- Passes a servo motor's torque to the input wheel of a bought reducer, in oil, at up to 4,500 rpm. Three joints of a robot arm use the same piece.
- Datum: the motor's flange face.
- Shaft: ISO 14 spline 6 × 21 × 25, from a 30 mm shoulder at 18 mm to the end at 47.5 mm, with an M8 thread in the end.
- Wheels: module 2.5, 20°, teeth from 36 to 58 mm. They have 83, 41 or 75 teeth at centre distances of 130, 77.5 or 120 mm.
- The reducer starts at 62 mm.
- Peak torque 70 N m, reversing.
- The motor is lowered in with the mesh out of sight.
- The shop hardens, and grinds bores and faces, but has no gear grinder.
- 3,000 a year.

All three centre distances give 21 teeth. The peak tooth force is 70 / 0.02625 = 2,670 N, about 150 MPa at the root over 22 mm of contact, which suits case-hardened 16MnCr5.

The blank is turned, its spline broached and its 24 mm of teeth hobbed. After hardening, only the 21 mm bore and the seat face are ground, held on the teeth, so the bore centres the gear. The spline's flanks get 0.06 mm of extra play for quench distortion. The tooth flanks stay as hardened, so each tooth is cut 0.12 mm thin.

The teeth must reach 58 mm but the shaft ends at 47.5. A 40 mm hub runs back to the shoulder, and a recess 30 mm across and 10 deep lets an end washer and M8 screw clamp the gear there. The screw's head stops 1 mm short of the reducer. Chamfers on the ends of the teeth find the mesh blind, and one in the spline's mouth leads the gear onto its shaft.

The part in CadQuery (millimetres):

```python
"""Pinion. Its toothed end, 58 mm from the motor's flange, lies at z = 0, and z runs toward the motor; HUB_START, TEETH_START and TEETH_END count from the flange."""

import math
import cadquery as cq

LEAD_IN = 0.8
SPLINE = (6, 21, 25, 5)  # ISO 14: splines, minor, major, width
HUB_START = 18
TEETH_START = 34
TEETH_END = 58
MODULE, PINION_TEETH, BACKLASH = 2.5, 21, 0.12
PINION_HUB, PINION_RECESS = 40, (30, 10)
QUENCH_PLAY = 0.06  # more on the flanks and tips of the spline, which stay as hardened; its ground bore centres it
SPLINE_LEAD, TOOTH_LEAD = 2.5, 2  # chamfers that find the spline and the mesh unseen


def polar(radius, degrees):
    return radius * math.cos(math.radians(degrees)), radius * math.sin(math.radians(degrees))


def spaced(count, first=0):
    return [first + 360 * k / count for k in range(count)]


def turned(profile):
    """A body of revolution about z, from its half section (radius, z)."""
    return cq.Workplane("XZ").polyline(profile).close().revolve(360, (0, 0), (0, 1))


def gear_outline(teeth):
    """A spur gear's outline, 20 degrees, with a tooth on +x."""
    pitch = MODULE * teeth / 2
    base, tip, root = pitch * math.cos(math.radians(20)), pitch + MODULE, pitch - 1.25 * MODULE

    def involute(radius):
        angle = math.acos(min(base / radius, 1))
        return math.degrees(math.tan(angle) - angle)

    def half(radius):
        return 90 / teeth - math.degrees(BACKLASH / 2 / pitch) + involute(pitch) - involute(radius)

    low = base  # the flanks run straight from here down to the root
    middle = (low + tip) / 2
    gear = cq.Workplane("XY").moveTo(*polar(root, -half(low)))
    for a, following in zip(spaced(teeth), spaced(teeth, 360 / teeth)):
        gear = (
            gear.lineTo(*polar(low, a - half(low)))
            .threePointArc(polar(middle, a - half(middle)), polar(tip, a - half(tip)))
            .lineTo(*polar(tip, a + half(tip)))
            .threePointArc(polar(middle, a + half(middle)), polar(low, a + half(low)))
            .lineTo(*polar(root, a + half(low)))
            .lineTo(*polar(root, following - half(low)))
        )
    return gear.close()


def spline_points(play, bore_play):
    """Corners of the straight-sided spline, with play off its splines and off its minor diameter."""
    count, minor, major, width = SPLINE[0], SPLINE[1] - bore_play, SPLINE[2] - play, SPLINE[3] - play
    inner, outer = (math.degrees(math.asin(width / d)) for d in (minor, major))
    tooth = [(minor, -inner), (major, -outer), (major, outer), (minor, inner), (minor, 180 / count)]
    return [polar(d / 2, a + b) for a in spaced(count) for d, b in tooth]


def make_pinion():
    length, tip = TEETH_END - HUB_START, MODULE * (PINION_TEETH / 2 + 1)
    hub = cq.Workplane("XY").circle(PINION_HUB / 2).extrude(length).faces(">Z").edges().chamfer(LEAD_IN)
    recess = cq.Workplane("XY").circle(PINION_RECESS[0] / 2).extrude(PINION_RECESS[1])
    bore = cq.Workplane("XY").circle(SPLINE[1] / 2).extrude(length)
    splines = cq.Workplane("XY").polyline(spline_points(-QUENCH_PLAY, 1)).close().extrude(length)
    spline_mouth = turned([
        (0, length),
        (SPLINE[1] / 2 + SPLINE_LEAD, length),
        (SPLINE[1] / 2 - 1, length - SPLINE_LEAD - 1),
        (0, length - SPLINE_LEAD - 1),
    ])
    tooth_lead = turned([(tip - TOOTH_LEAD, 0), (tip + 1, 0), (tip + 1, TOOTH_LEAD + 1)])
    return (
        gear_outline(PINION_TEETH)
        .extrude(TEETH_END - TEETH_START)
        .union(hub)
        .cut(recess)
        .cut(bore.union(splines))
        .cut(spline_mouth)
        .cut(tooth_lead)
    )


result = make_pinion()
```
